This part closes the lower back of a warehouse truck. Heights count from the floor and widths from the truck's middle.

It lies against two flat end walls, which reach from 280 to 620 on each side and carry M6 threads at 330 and 570, height 130. The side skirts come round the corners and end at 624; they are 6 thick and should be flush with this part. A sheet panel begins above it at height 256.

The rear drive wheel stands behind it in the middle. A fitter wants to look at the wheel's face with the part in place, from height 70 to 120 and 110 to either side. Keep at least 20 off the floor. It gets knocks from pallet trucks, and one person must be able to take it off. We build 150 trucks a year.

A flat plate is enough, because the side skirts already turn the corners. I take 6 mm S235, flush with them and stiff against knocks, laser-cut and powder coated.

It is 1,240 wide, so a 4 mm gap stays at each side skirt. It runs from 28 to 255 above the floor, 1 mm short of the panel above. Four countersunk M6 screws go into the end walls, and nothing stands out to catch on.

In the middle a notch 300 wide, open at the foot, rises to 130. It shows the wheel over the whole width asked for, and its upper corners are rounded by 20. The plate weighs about 12 kg (1.24 x 0.227 m less the notch, 6 mm thick), which one person can lift away.

The model, in CadQuery:

```python
"""Rear skirt, drawn lying on its inner face: x runs across the truck from its middle, y is the height above the floor."""

import cadquery as cq

SIDES = (-1, 1)
SKIN = 6
SKIRT_FOOT = 28
DECK_Z = 300
BEVEL = 45
SKIRT_TOP = DECK_Z - BEVEL
END_WALL_Y = 620
END_SCREWS_Y = (330, 570)
END_SCREW_Z = 130
TAIL_NOTCH = (300, 130)
CLEAR = {3: 3.4, 5: 5.5, 6: 6.6, 8: 9, 10: 11, 12: 13.5, 20: 22}
SUNK = {6: 13.44, 8: 17.92, 10: 22.4, 12: 26.88}  # ISO 10642 heads


def panel(u0, u1, v0, v1, radius):
    return (
        cq.Workplane("XY", origin=(u0, v0, 0))
        .box(u1 - u0, v1 - v0, SKIN, centered=False)
        .edges("|Z")
        .fillet(radius)
    )


TAIL_SCREWS = [(side * y, END_SCREW_Z) for side in SIDES for y in END_SCREWS_Y]

skirt = (
    panel(-END_WALL_Y, END_WALL_Y, SKIRT_FOOT, SKIRT_TOP, 2)
    .cut(panel(-TAIL_NOTCH[0] / 2, TAIL_NOTCH[0] / 2, 0, TAIL_NOTCH[1], 20))
    .faces(">Z")
    .workplane(origin=(0, 0, SKIN))
    .pushPoints(TAIL_SCREWS)
    .cskHole(CLEAR[6], SUNK[6], 90)
)

result = skirt
```
